- Holds the stator and front motor bearing of a robot joint, and keeps the reducer's grease out of the motor.
- Datum: the front face, where the reducer's fixed ring rests; distances run rearward.
- Reducer ring: its 48.185 mm pilot enters 2 mm. Behind it lies a 46 × 1 mm O-ring in 0.8 mm of room.
- Ball bearing 17 × 23 × 4 mm, front face at 3.8 mm. An 18.6 mm hub passes in front of it.
- Stator 48 mm outside, 11 mm long, front at 9.3 mm; windings stand out 4 mm at each end. The rotor runs 0.4 mm inside it.
- Rear cap rests at 26.9 mm, and its 48.01 mm pilot enters 2 mm.
- Four M3 tie screws pass on a 54 mm circle. Two 3 mm pins on that circle, 45° from the screws, stand 1.5 mm into this part.
- Surrounding bore: 60 mm.
- Motor torque 0.6 N m peak; 600 a year.

With a 0.4 mm air gap, stator and bearing must share one axis. I open both seats to the rear, 48.04 mm for the stator and 23.02 mm for the bearing, so that one chucking turns them together. The rear cap is centred in the same 48.04 mm bore. The front pilot bore, 48.2 mm, follows in a second chucking.

It is turned from 6061-T6, which also leads the stator's heat outward. Stator and bearing are bonded. At 0.6 N m the stator's bond carries 25 N over 1,660 mm², which is nothing.

A 1.5 mm bulkhead parts grease from motor, and the O-ring seals its rim. The outside is 59.4 mm, to slide through the 60 mm bore. That leaves a wall of 5.7 mm round the stator, in which the 3.2 mm tie holes keep 1.1 mm of metal outside and 1.4 mm inside.

The two pin holes are also 3.2 mm, loose on purpose, so that the pins don't fight the pilots.

The model, in CadQuery:

```python
"""Large motor housing. z = 0 is the joint's mounting face, 29 mm ahead of this part's front face; rearward is -z."""

import math
import cadquery as cq

BEARING_BOND = 0.02
BOND = 0.04
LEAD_IN = 0.3
CLEAR = {1.6: 1.8, 2: 2.2, 2.5: 2.7, 3: 3.2, 4: 4.5}
DRILL_POINT = 140
LIP = 1  # before a motor bearing
PILOT, GLAND, CORD = 2, 0.8, 1  # the length of each pilot in the stack, O-ring room, O-ring cord
BALL_W = 4
BULKHEAD = 1.5
TIE_COUNT = 4
PIN_BEYOND = 1.5

od = 60
pcd = 54  # mounting threads, tie screws and stack pins
race = (30, 46, 8)  # crossed roller bearing: bore, outside, width
lip = 1.5  # before it
clamp = 3.5  # thickness of the ring nut on its inner ring
cup = 18  # length of the flexspline
o_ring = 46
ball = (6703, 17, 23)  # motor bearings: number, bore, outside
stator = (34, 48, 11)  # bore, outside, length
overhang = 4  # of the windings
tie = (3, 55)  # screw, length
pin = (3, 24)  # the two that carry the circular spline's torque: diameter, length

body_d = od - 0.6
boss_d = ball[2] + 3
race_back = -lip - race[2]
cup_top = race_back - clamp
cup_end = cup_top - cup
spline_back = cup_end + PILOT
gland_d = o_ring + 2 * CORD + 0.2
bulkhead = cup_end - GLAND
ball_front = bulkhead - LIP
stack_front = bulkhead - BULKHEAD - 1 - overhang
stack_back = stack_front - stator[2]
winding_end = stack_back - overhang
cap_face = winding_end - 0.6
cap_seat = cap_face - PILOT


def circle_of(diameter, count, start=0.0):
    """Points on a bolt circle."""
    angles = [math.radians(start + 360 * k / count) for k in range(count)]
    return [(diameter / 2 * math.cos(a), diameter / 2 * math.sin(a)) for a in angles]


def chamfered(profile):
    """A turned profile of (diameter, z) or (diameter, z, chamfer) as points (radius, z)."""
    points, out = [cq.Vector(p[0] / 2, p[1]) for p in profile], []
    for k, (p, given) in enumerate(zip(points, profile)):
        beside = (points[k - 1], points[(k + 1) % len(points)])
        out += [p + (q - p).normalized() * given[2] for q in beside] if len(given) > 2 else [p]
    return [(p.x, p.y) for p in out]


def turned(profile):
    """The profile revolved about z."""
    return cq.Workplane("XZ").polyline(chamfered(profile)).close().revolve(360, (0, 0, 0), (0, 1, 0))


def point_of(d):
    return d / 2 / math.tan(math.radians(DRILL_POINT / 2))


def blind(d, depth):
    """A drilled hole, from z = 0 down."""
    return turned([(0, 0), (d, 0), (d, -depth), (0, -depth - point_of(d))])


wall, boss_end, winding = bulkhead - BULKHEAD, ball_front - BALL_W, stator[1] - 1
motor_housing_profile = [
    (gland_d, spline_back, LEAD_IN),
    (body_d, spline_back, LEAD_IN),
    (body_d, cap_seat, LEAD_IN),
    (stator[1] + BOND, cap_seat, LEAD_IN),
    (stator[1] + BOND, stack_front),
    (winding, stack_front),
    (winding, wall),
    (boss_d, wall),
    (boss_d, boss_end),
    (ball[2] + BEARING_BOND, boss_end, LEAD_IN),
    (ball[2] + BEARING_BOND, ball_front),
    (ball[2] - 1.4, ball_front),
    (ball[2] - 1.4, bulkhead),
    (gland_d, bulkhead),
]

housing = (
    turned(motor_housing_profile)
    .copyWorkplane(cq.Workplane("XY", origin=(0, 0, spline_back)))
    .pushPoints(circle_of(pcd, TIE_COUNT, 45))
    .hole(CLEAR[tie[0]])
)
for x, y in circle_of(pcd, 2, 90):
    housing = housing.cut(blind(CLEAR[pin[0]], PIN_BEYOND + 1).translate((x, y, spline_back)))

result = housing
```
